For delivery, a 3 t vehicle is craned by four M24 lifting eyes that screw in through its deck. Each needs an anchor on the frame.

The anchor stands on a 15 mm steel seat plate to which it can be welded. Measured from the top of that plate, the deck's underside is 133 mm up, with an 80 mm opening on the anchor's axis. A frame beam's side lies 30 mm from this axis, and the anchor may touch it.

Assume that only two diagonal slings carry, each up to 30° from the vertical: 14.7 kN upward and 8.5 kN sideways at the eye's ring, 50 mm above the anchor. Nothing may reach the deck when the eyes are out. Eighty pieces a year, painted with the frame.

The side pull decides the diameter. It acts 50 mm above a post 124 mm high, so the foot sees 8.5 kN × 174 mm = 1.5 kN·m. A solid 60 mm bar takes that at 70 MPa, and it is also the largest that fits beside the beam.

I turn it from S355 bar, which welds well to the seat. The height leaves 9 mm under the deck, so the sheet never rests on it.

The M24 thread is 40 mm deep, 1.7 times its diameter. The drilled hole ends well above the foot, where the bending is greatest, so that section stays solid.

Both ends have a 2 mm chamfer. The part needs only facing, chamfering, drilling and tapping.

The part in CadQuery (millimetres):

```python
"""Lifting socket."""

import cadquery as cq

PAD_Z = 422
PAD_T = 25
PAD_SPOT = 1
SEAT_T = 15
PAD_TOP = PAD_Z - PAD_SPOT + PAD_T
SEAT_TOP = PAD_TOP + SEAT_T
CYLINDER_TOP = 585
SOCKET_D, SOCKET_THREAD, SOCKET_THREAD_L = 60, 24, 40  # for M24 lifting eyes


def blind_hole(d, thread, pitch):
    """A tapped hole that runs from the origin to -z: the thread at its major diameter, then the tap drill and its point."""
    core, deep = (d - pitch) / 2, thread + 3 * pitch
    return (
        cq.Workplane("XZ")
        .polyline([(0, -deep - 0.6 * core), (core, -deep), (core, -thread), (d / 2, -thread), (d / 2, 0), (0, 0)])
        .close()
        .revolve(360, (0, 0), (0, 1))
    )


SOCKET_L = CYLINDER_TOP - SEAT_TOP

socket = (
    cq.Workplane("XY")
    .circle(SOCKET_D / 2)
    .extrude(SOCKET_L)
    .edges("%CIRCLE")
    .chamfer(2)
    .cut(blind_hole(SOCKET_THREAD, SOCKET_THREAD_L, 3).translate((0, 0, SOCKET_L)))
)

result = socket
```
